Floor for a cable coil in a robot's wrist. It turns with the pivot, 130 degrees each way.

- Lies on the pivot's end face, 102 mm across, with M3 threads at 41 mm radius, at -144, -30 and 90 degrees.
- Below it an open roller bearing reaches out to 125 mm diameter. No cable may get in there.
- Two sleeves, 4.7 and 6.2 mm thick, coil on top and slide over it.
- The fixed chamber round it has a cast wall of 79 mm radius on the half away from the arm. Toward the arm it runs on, 158 mm wide and without a wall. Its floor lies 8.5 mm below the pivot's face.
- A plastic drum of 62 mm rises through the middle, on a stem of 50 x 55.85 mm that ends at the pivot's face. The drum's wall is open from -180 to -120 degrees, down to 0.3 mm below that face. The plate must keep drum and stem from coming out or turning, yet release them once it is unscrewed.
- Greasy air; 1,200 pieces a year.

The gap to the chamber's wall decides the diameter. At 154 mm it is 2 mm: room for a cast wall, yet less than half the thinner sleeve, so no turn can slip down between plate and wall. Toward the arm there is no wall. A slack turn can slide off the rim there, and the 8.5 mm under the plate lets either sleeve through to the bearing. The plate alone can't close that side, so the chamber's designer is asked for a cast rib on the floor there, 15 mm high and 6 mm thick with a rounded crest, that carries the wall's 79 mm radius on round the plate. The gap is then 2 mm all round, and the crest stands 15 - 8.5 - 3.04 = 3.5 mm above the plate, over half the thicker sleeve. A turn that still climbs across it comes down outside the rib, away from the bearing. The chamber doesn't have this rib yet. Until it does, a sleeve can still get into the bearing, so the plate isn't made before then.

The plate is laser-cut from 3.04 mm mild steel, tumbled so that its edges don't scuff the sleeves, and zinc-plated. That thickness holds a countersunk M3 head with a millimetre of steel below it. The heads lie 0.09 mm under the surface, and the coil slides across them.

The hole is 63 mm, half a millimetre clear of the drum all round. One tongue reaches in through the drum's opening to 26 mm radius. It covers the end of the stem by almost 2 mm and has 0.3 mm of play at either side, so the one plate both retains and clocks the drum.

The first screw stands 6 degrees off an even pitch. The plate therefore fits one way only, and the cables' tie always ends up in the same place.

The part in OpenSCAD (millimetres):

```openscad
// Coil plate.

$fn = 240;
eps = 0.01;

CAST_ROOM = 2;  // between a machined face and a cast one that moves past it
OFF_PITCH = 6;
CLEARANCE = 3.4;  // M3
SUNK_HEAD = 6.72;
SUNK_BY = 0.09;
SHEET = 3.04;

CABLE_CHEEK_R = 95;
SUPPORT_BORE = 56;
DRUM_D = 62;
LINER_BORE = SUPPORT_BORE - 6;
NOTCH = [-180, -120];  // from and to, in degrees
NOTCH_PLAY = 0.3;  // room beside and under the plate's tongue
COIL_PLATE_BORE = DRUM_D + 1;
COIL_PLATE_D = 2 * (CABLE_CHEEK_R - 16 - CAST_ROOM);
TONGUE_R = LINER_BORE / 2 + 1;
PLATE_BOLTS = clocked(82, 3, (NOTCH[0] + NOTCH[1]) / 2);
MOUTH = SUNK_HEAD + 2 * SUNK_BY;

play = NOTCH_PLAY / TONGUE_R * 180 / PI;

function polar(r, angle) = [r * cos(angle), r * sin(angle)];

// A ring of spots whose first stands off its pitch, so that a piece goes on one way only.
function clocked(d, count, first = 0) =
    [for (k = [0 : count - 1]) polar(d / 2, first + (k == 0 ? OFF_PITCH : 360 * k / count))];

module tongue_sector() {
    polygon([
        [0, 0],
        polar(DRUM_D, NOTCH[0] + play),
        polar(DRUM_D, NOTCH[1] - play)
    ]);
}

module outline() {
    difference() {
        circle(d = COIL_PLATE_D);
        difference() {
            circle(d = COIL_PLATE_BORE);
            tongue_sector();
        }
        circle(r = TONGUE_R);
    }
}

// A countersunk clearance hole, from the plate's upper face down.
module plate_hole() {
    sink = (MOUTH - CLEARANCE) / 2;
    translate([0, 0, -0.5])
        cylinder(h = SHEET + 0.5, d = CLEARANCE);
    translate([0, 0, SHEET - sink])
        cylinder(h = sink + eps, r1 = CLEARANCE / 2, r2 = MOUTH / 2 + eps);
}

difference() {
    linear_extrude(SHEET) outline();
    for (spot = PLATE_BOLTS)
        translate(spot) plate_hole();
}
```
